- Sides and back of a robot's control console. 300 a year, indoors.
- Datum: floor, middle of front; x back, y across, z up. Back face x = 210, sides y = ±140.
- Floor tray: 276 wide, M4 at x 45/165, z 18.
- Front panel: 256 wide, M4 at y ±120, z 40/315/590/865.
- Lid: rises 30° from z 905; M4 in both sides at x/z 52/914, 178/987.
- Back, y/z: fan 0/190, cut-out 177, M4 190 square; light bracket -116/942, M4 16 x 30; its lead -116/900; inlets 20 at -85/60, 14 at 30/60; earth M5 -40/60.
- Units inside the back, M4 patterns: -50/370, 76 x 106; 60/370, 56 x 106; 0/560, 156 x 196; -33/825, 106 x 256; 95/840, 76 high.
- Far side, x/z: 22 mm controls 105/560, 55/640, 105/640; air unit M4 64/414, 166/414.
- 305 W leaves with 80 m³/h.

Everything hangs on three walls, so I fold them from one sheet of 2 mm DC01, laser cut and powder coated. One piece needs no corner seams, and the laser puts every hole in place before folding. The coat insulates, so a spot 15 across round the earth M5 is masked on the inner face; the earth lug must lie on bare steel, or the shell is not safely earthed.

Returns of 27 at the front stiffen the open edge and carry the panel. The front bends are 12 round outside because people brush past them; the rear ones have a 2 mm inside radius. The sides slope at 30° and stop about 3 short of the lid, so the lid sits without rubbing.

For panel, lid, fan, bracket and air unit the holes are 5.4 for clinch nuts, so nobody has to hold a nut inside. The inside units have threads of their own and get clearance holes.

Air comes in low at the fan and leaves through 20 slots, 130 x 5, high in the far side. That is about 129 cm², so 80 m³/h leaves at 1.7 m/s. It warms by about 11 K.

CAD program (build123d, mm):

```python
"""Console shell."""

import math
from collections import namedtuple
from build123d import *

PITCH = {3: 0.5, 4: 0.7, 5: 0.8, 6: 1, 8: 1.25, 10: 1.5, 12: 1.75, 16: 2}
CORE = {3: 2.5, 4: 3.3, 5: 4.2, 6: 5, 8: 6.8, 10: 8.5, 12: 10.2, 16: 14}
CLEAR = {3: 3.4, 4: 4.5, 5: 5.5, 6: 6.6, 8: 9, 10: 11, 12: 13.5}
CLINCH_HOLE = 5.4  # for a self-clinching nut M4
EDGE = 0.3  # break on the cut edges of sheets, plates and tubes that are too large to tumble
SINK = 0.2  # countersunk heads lie this far under the face
POINT = 140  # angle of a drill's point
FRAME_T = 4
DECK_T = 12
CONSOLE_D = 210
CONSOLE_W = 280
CONSOLE_H = 905
CONSOLE_SLOPE = 30
SHEET_T, SHEET_R, RETURN, TURN_UP = 2, 2, 27, 28
CONSOLE_R = 12  # its two front edges are as round as the brake has room for
PANEL_SCREWS_Z = (40, 315, 590, 865)
FLOOR_SCREWS_X = (45, 165)
CABLE_HOLE = 60
LID_SCREWS = (50, 195)
FAN_Z = 190
FAN_HOLE = 177
FAN_SCREWS = 190
VENT_AT, VENT_ROWS, VENT_PITCH, VENT_L, VENT_W = (120, 700), 20, 10, 130, 5
AIR_SET_X = 115
AIR_SET_Z = 400
AIR_SET_BLOCK = 42
AIR_SET_SCREWS = 102
MAIN_SWITCH_AT = (105, 560)  # on the far side
RELEASE_AT = {"Release button": (55, 640), "Axis selector": (105, 640)}  # on the far side
INLETS = {"mains": (-85, 60, 20), "guard": (30, 60, 14)}  # y, z, hole
EARTH_AT = (-40, 60)
CABINET = {  # on the console's back wall, the battery in the cool air and what is hot by the outlet: y, z, width, height, depth
    "Safety unit": (-50, 370, 100, 130, 90), "Release unit": (60, 370, 80, 130, 70), "Controller": (0, 560, 180, 220, 70),
    "Power supply": (-33, 825, 130, 280, 85), "Braking clamp": (95, 840, 50, 100, 70)}
LIGHT_Y = -116
LIGHT_Z = 985
BRACKET_LEG = 66
BRACKET_SCREWS, LIGHT_LEAD = (16, 30), (LIGHT_Y, LIGHT_Z - 85)
GROMMETS = {"Hose grommet": (4.2, 7, FRAME_T), "Lead grommet": (9, 12, FRAME_T), "Light grommet": (5.2, 8, SHEET_T),
            "Floor grommet": (54, CABLE_HOLE, SHEET_T + DECK_T), "Deck grommet": (8, 14, DECK_T)}  # bore, hole, sheet


def frame(origin, z, x=None):
    return Location(Plane(origin=origin, z_dir=z, x_dir=x) if x else Plane(origin=origin, z_dir=z))


def grid(dx, dy):
    return [Pos(x, y) for x in sorted({-dx / 2, dx / 2}) for y in sorted({-dy / 2, dy / 2})]


def broken(corners):
    """The points of a turned outline (diameter, z[, chamfer]) as (radius, z), with its chamfers."""
    points, out = [Vector(c[0] / 2, c[1]) for c in corners], []
    for k, (corner, p) in enumerate(zip(corners, points)):
        sides = (points[k - 1], points[(k + 1) % len(points)])
        out += [p + (q - p).normalized() * corner[2] for q in sides] if len(corner) > 2 else [p]
    return [(p.X, p.Y) for p in out]


def section(corners):
    """The half section of a round piece, to revolve about z."""
    return Plane.XZ * Face(Wire.make_polygon(broken(corners)))


Holes = namedtuple("Holes", "kind size depth places blind fine", defaults=[False, None])


def pitch_of(h):
    return h.fine or PITCH.get(h.size, 1)


def drilled(h):
    """Diameter of the drill, and how deep its full diameter goes."""
    d = {"clear": CLEAR.get(h.size), "sunk": CLEAR.get(h.size), "tap": h.size - h.fine if h.fine else CORE.get(h.size), "ream": round(20 * (h.size - 0.1)) / 20, "plain": h.size}[h.kind]
    return d, h.depth + h.blind * {"tap": 3 * pitch_of(h), "ream": 1}.get(h.kind, 0)


def countersink(size):
    return 2.24 * size + 2 * SINK


def drill(patterns):
    """Cuts hole patterns out of the piece that is being built."""
    for h in patterns:
        d, deep = drilled(h)
        wide = h.size if h.kind in ("tap", "ream") else d
        mouth = [(countersink(h.size), 0), (d, (d - countersink(h.size)) / 2)] if h.kind == "sunk" else [(wide, 0)]
        end = [(d, -h.depth), (d, -deep), (0, -deep - d / 2 / math.tan(math.radians(POINT / 2)))] if h.blind else [(0, -h.depth)]
        corners = list(dict.fromkeys([(0, 0.1), (mouth[0][0] + 0.2 * (h.kind == "sunk"), 0.1), *mouth[1:], (wide, -h.depth), *end]))
        tool = Solid.revolve(section(corners), 360, Axis.Z)
        add([tool.moved(place) for place in h.places], mode=Mode.SUBTRACT)


def bent(path, t, *radii):
    """The section of a bent sheet: one face follows path, and the metal lies to its left. One inside radius for all bends, or one for each."""
    points = [Vector(*p) for p in path]
    lefts = [Vector(0, 0, 1).cross((b - a).normalized()) for a, b in zip(points, points[1:])]
    other = [p + n * t for p, n in zip(points, [lefts[0], *((a + b) / (1 + a.dot(b)) for a, b in zip(lefts, lefts[1:])), lefts[-1]])]
    corners = [(p, q) if a.cross(b).Z > 0 else (q, p) for p, q, a, b in zip(points[1:], other[1:], lefts, lefts[1:])]  # outside, inside
    face = Face(Wire.make_polygon(points + other[::-1]))
    for (outside, inside), r in zip(corners, radii * len(corners)):
        for corner, radius in ((outside, r + t), (inside, r)):
            face = face.fillet_2d(radius, [face.vertices().sort_by_distance(corner)[0]])
    return face


def break_edges(sheet, t, size, hidden=lambda middle: False):
    """Breaks the cut edges of the sheet that is being built, on both faces; round holes and hidden edges stay as they are. A size of 0 leaves it as cut."""
    if size:
        cuts = [e for f in sheet.faces() if f.area < t * sum(e.length for e in f.edges()) / 2 for e in f.edges()]
        chamfer([e for e in cuts if cuts.count(e) == 1 and not e.is_closed and not hidden(e.center())], size)


def grommet_holes(name, places):
    return Holes("plain", *GROMMETS[name][1:], places)


def console_top(x):
    return CONSOLE_H + x * math.tan(math.radians(CONSOLE_SLOPE))


LID_AT = Pos(0, 0, CONSOLE_H) * Rot(0, -CONSOLE_SLOPE, 0)  # on the lid's underside, x up the slope


def on_side(way, x, z, out=0):
    """A place on the console's near (-1) or far (1) side."""
    return frame((x, way * (CONSOLE_W / 2 + out), z), (0, way, 0), (1, 0, 0))


MAIN_SWITCH = on_side(1, *MAIN_SWITCH_AT)


def on_back(y, z, out=0):
    return frame((CONSOLE_D + out, y, z), (1, 0, 0), (0, 1, 0))


def on_sides(points, out=0):
    return [on_side(way, x, z, out) for way in (-1, 1) for x, z in points]


def panel_screws(out=0):
    return [frame((-out, way * (CONSOLE_W / 2 - RETURN + 7), z), (-1, 0, 0)) for way in (-1, 1) for z in PANEL_SCREWS_Z]


def floor_screws(out=0):
    return on_sides([(x, TURN_UP - 10) for x in FLOOR_SCREWS_X], out)


def lid_screws(out=0):
    return on_sides([(p.X, p.Z) for p in ((LID_AT * Pos(x, 0, 10 - TURN_UP)).position for x in LID_SCREWS)], out)


def cabinet_screws(name):
    y, z, width, high, _ = CABINET[name]
    return [on_back(y, z) * g for g in grid(width - 24 if width > 60 else 0, high - 24)]


def bracket_screws(out=0):
    return [on_back(LIGHT_Y, LIGHT_Z - BRACKET_LEG + 8 + BRACKET_SCREWS[1] / 2, out) * g for g in grid(*BRACKET_SCREWS)]


def fan_screws(out=0):
    return [on_back(0, FAN_Z, out) * g for g in grid(FAN_SCREWS, FAN_SCREWS)]


def air_set_screws(out=0):
    return [on_side(1, AIR_SET_X, AIR_SET_Z + AIR_SET_BLOCK / 3, out) * g for g in grid(AIR_SET_SCREWS, 0)]


def shell_nuts():
    return panel_screws() + lid_screws() + bracket_screws() + fan_screws() + air_set_screws()


def console_shell_holes():
    return [Holes("plain", CLINCH_HOLE, SHEET_T, shell_nuts()),
            Holes("clear", 4, SHEET_T, floor_screws() + [p for name in CABINET for p in cabinet_screws(name)]),
            Holes("clear", 5, SHEET_T, [on_back(*EARTH_AT)]), Holes("plain", 22.5, SHEET_T, [MAIN_SWITCH, *(on_side(1, *at) for at in RELEASE_AT.values())]),
            grommet_holes("Light grommet", [on_back(*LIGHT_LEAD)]),
            *(Holes("plain", d + 0.3, SHEET_T, [on_back(y, z)]) for y, z, d in INLETS.values())]


edge = EDGE

y, bend, front, nose = CONSOLE_W / 2, SHEET_T + SHEET_R, CONSOLE_R + SHEET_T, CONSOLE_R - SHEET_T
low, high, top = CONSOLE_H - 1, console_top(CONSOLE_D - bend) - 3, console_top(CONSOLE_D)
with BuildPart() as shell:
    extrude(bent([(0, RETURN - y), (0, -y), (CONSOLE_D, -y), (CONSOLE_D, y), (0, y), (0, y - RETURN)], SHEET_T, nose, SHEET_R, SHEET_R, nose), amount=top, dir=(0, 0, 1))
    with BuildSketch(Plane.XZ):  # the sloping top
        Polygon((0, low), (front, low), (front, console_top(front) - 3), (CONSOLE_D - bend, high), (CONSOLE_D, high), (CONSOLE_D, top), (0, top), align=None)
    extrude(amount=y, both=True, mode=Mode.SUBTRACT)
    with BuildSketch(Plane.XZ.offset(-y)):  # air outlet
        with Locations(*[(VENT_AT[0], VENT_AT[1] + VENT_PITCH * k) for k in range(VENT_ROWS)]):
            SlotOverall(VENT_L, VENT_W)
    extrude(amount=SHEET_T, mode=Mode.SUBTRACT)
    with BuildSketch(Plane(on_back(0, FAN_Z))):
        RectangleRounded(FAN_HOLE, FAN_HOLE, 4)
    extrude(amount=-SHEET_T, mode=Mode.SUBTRACT)
    break_edges(shell, SHEET_T, edge, hidden=lambda p: p.Z > low - SHEET_T)  # the lid covers the top edge
    drill(console_shell_holes())

result = shell.part
```
